- Carries a servo motor's rotor and drives a pulley. x is measured rearward from the mounting face.
- Output end: 11 j6, x = -23 to 0; key 4 x 4 x 18 centred at -12; M4 x 10 in the end.
- Bearing 6202 (bore 15), x = 4 to 15, fixed both ways.
- Two rows of magnet arcs, 26 mm inside, x = 21.55 to 72.35, fitted from the rear.
- Brake hub, bore 15, x = 79.95 to 87.95; 5 N m.
- Brake body, bore 14, x = 92.5 to 110: no contact.
- Bearing 6000 (bore 10), from x = 110.9, 8 wide.
- Encoder hub, bore 8, x = 122.8 to 136.9.
- 4.74 N m peak, 200 N belt pull at the tip, 1 kN pull outward, 6,000 rpm.
- 5,000 a year.

Magnets, hubs and rear bearing go on from the rear, so the steps fall from the magnet core toward that end: 26, 18.5, 15.03, 13.2, 10.01 and 7.99 mm. C45 bar is turned, milled for the key and ground at the seats. The seats must share one axis, so they are ground between 60 degree centres. A plain rear end would give a centre no hold, so it has a 60 degree centre hole, 2 mm with a 4.25 mm mouth. The cone at the M4 hole is 60 degrees too, 6 mm across: one of 90 degrees would touch the centre only at the thread's edge. The thread starts 1.7 mm down, below the cone's bearing face, and ends 10 mm from the shaft's end.

Peak torque on the 8.5 mm circle left beside the keyway's floor gives 39 MPa. The belt bends the same circle at the keyway's inner end with 200 x 20 N mm, or 66 MPa. Both are low for C45.

A 27.5 mm collar, 1.5 wide, stops the magnets. The 20.5 mm neck takes the outward pull against the 6202, and a circlip groove of 14.3 mm holds the bearing's other side. The hub's seat is 0.03 over its bore for a press fit. The 13.2 mm tail clears the brake by 0.4 mm and gives the rear bearing its shoulder. Each step has a 0.5 mm lead-in.

The model, in CadQuery:

```python
"""Shaft. Its axis is z, which is the brief's x: 0 at the mounting face, positive toward the rear. The keyway faces the program's +x."""

from math import radians, tan
import cadquery as cq

SHAFT_D, SHAFT_OUT = 11, 23
KEY_W, KEYWAY_W, KEY_L, KEY_FLOOR, KEY_X = 4, 3.97, 18, 3, -12  # the keyway is P9
END_TAP, END_DRILL = 10, 13
FRONT_CENTRE, REAR_CENTRE, CENTRE_PILOT, CENTRE_DRILL = 6, 4.25, 2, 4  # 60 degree centres for grinding: mouths, then the rear one's pilot and depth
LEAD_IN = 0.5
FRONT_BEARING, FRONT_BEARING_X = (15, 21.4, 35, 11), 4  # 6202: bore, inner ring, outside, width
REAR_BEARING, REAR_BEARING_X = (10, 15.1, 26, 8), 110.9  # 6000; of its 0.9 of float, play, heat and tolerances take 0.77 at most
SHAFT_CLIP = (14.3, 1.1)
WALL_X = 110
CAP_X = 121
CAP_SPIGOT = 1
STACK_X, SHEETS, SHEET_T = 23.2, 95, 0.5  # stacked to height, within 0.25, with a sheet or two more or less
STACK_L = SHEETS * SHEET_T
MAGNET_L = 25.4
MAGNET_X = STACK_X + STACK_L / 2 - MAGNET_L  # the two rows overhang the stack evenly
CORE_D = 26
CORE_COLLAR = 27.5
NECK_D, TAIL_D = 20.5, 13.2  # inside their chamfers, the 19.2 and 12 of shoulder that a 6202 and a 6000 want
HUB_SHOULDER, HUB_SEAT, ENCODER_SEAT, SHAFT_END = 18.5, 15, 8, 136.8
BRAKE_L = 17.5
AIR_GAP = 0.15
ARMATURE_T = 3.9
BRAKE_X = WALL_X - BRAKE_L
ARMATURE_X = BRAKE_X - AIR_GAP - ARMATURE_T
HUB_L = 8
HUB_CLEAR = 0.5
HUB_X = ARMATURE_X - HUB_CLEAR - HUB_L


def half_section(*points):
    """A closed outline of (radius, z) to revolve."""
    return cq.Workplane("XZ").polyline(points).close()


def band(inner, outer, z0, z1):
    """The half section of a ring between two diameters."""
    return half_section((inner / 2, z0), (outer / 2, z0), (outer / 2, z1), (inner / 2, z1))


def drilled(mouth, *steps):
    """A blind hole going down from z = 0 in (diameter, depth) steps, with a 60 degree centre at its mouth; the last ends in a 140 degree point."""
    points, top = [(0, 0), (mouth / 2, 0)], (mouth - steps[0][0]) / 2 / tan(radians(30))
    for diameter, depth in steps:
        points += [(diameter / 2, -top), (diameter / 2, -depth)]
        top = depth
    points.append((0, -top - steps[-1][0] / 2 * tan(radians(20))))
    return half_section(*points).revolve(360, (0, 0, 0), (0, 1, 0))


MAGNET_END = MAGNET_X + 2 * MAGNET_L
FRONT_STEPS = [(SHAFT_D, -SHAFT_OUT, 0), (FRONT_BEARING[0] + 0.01, 0, FRONT_BEARING_X + FRONT_BEARING[3]),
               (NECK_D, FRONT_BEARING_X + FRONT_BEARING[3], MAGNET_X - 1.5), (CORE_COLLAR, MAGNET_X - 1.5, MAGNET_X)]
REAR_STEPS = [(ENCODER_SEAT - 0.01, SHAFT_END, CAP_X - CAP_SPIGOT), (REAR_BEARING[0] + 0.01, CAP_X - CAP_SPIGOT, REAR_BEARING_X),
              (TAIL_D, REAR_BEARING_X, HUB_X + HUB_L), (HUB_SEAT + 0.03, HUB_X + HUB_L, HUB_X),
              (HUB_SHOULDER, HUB_X, MAGNET_END + LEAD_IN), (CORE_D, MAGNET_END + LEAD_IN, MAGNET_X)]  # diameter, from, to
KEY_SEAT = cq.Plane(origin=(KEY_FLOOR, 0, KEY_X), xDir=(0, 0, 1), normal=(1, 0, 0))


def stepped(steps):
    """(radius, z) from an end of the shaft inward, with a lead-in on each step."""
    way = 1 if steps[0][2] > steps[0][1] else -1
    return [p for d, start, end in steps
            for p in ((d / 2 - LEAD_IN, start), (d / 2, start + way * LEAD_IN), (d / 2, end))]


shaft = half_section((0, -SHAFT_OUT), *stepped(FRONT_STEPS), *stepped(REAR_STEPS)[::-1], (0, SHAFT_END)).revolve(360, (0, 0, 0), (0, 1, 0))
clip_groove = band(SHAFT_CLIP[0], NECK_D, FRONT_BEARING_X - SHAFT_CLIP[1], FRONT_BEARING_X).revolve(360, (0, 0, 0), (0, 1, 0))
keyway = cq.Workplane(KEY_SEAT).slot2D(KEY_L, KEYWAY_W).extrude(KEY_W)
front_hole = drilled(FRONT_CENTRE, (4, END_TAP), (3.3, END_DRILL)).rotate((0, 0, 0), (1, 0, 0), 180).translate((0, 0, -SHAFT_OUT))
rear_hole = drilled(REAR_CENTRE, (CENTRE_PILOT, CENTRE_DRILL)).translate((0, 0, SHAFT_END))

result = shaft.cut(clip_groove).cut(keyway).cut(front_hole).cut(rear_hole)
```
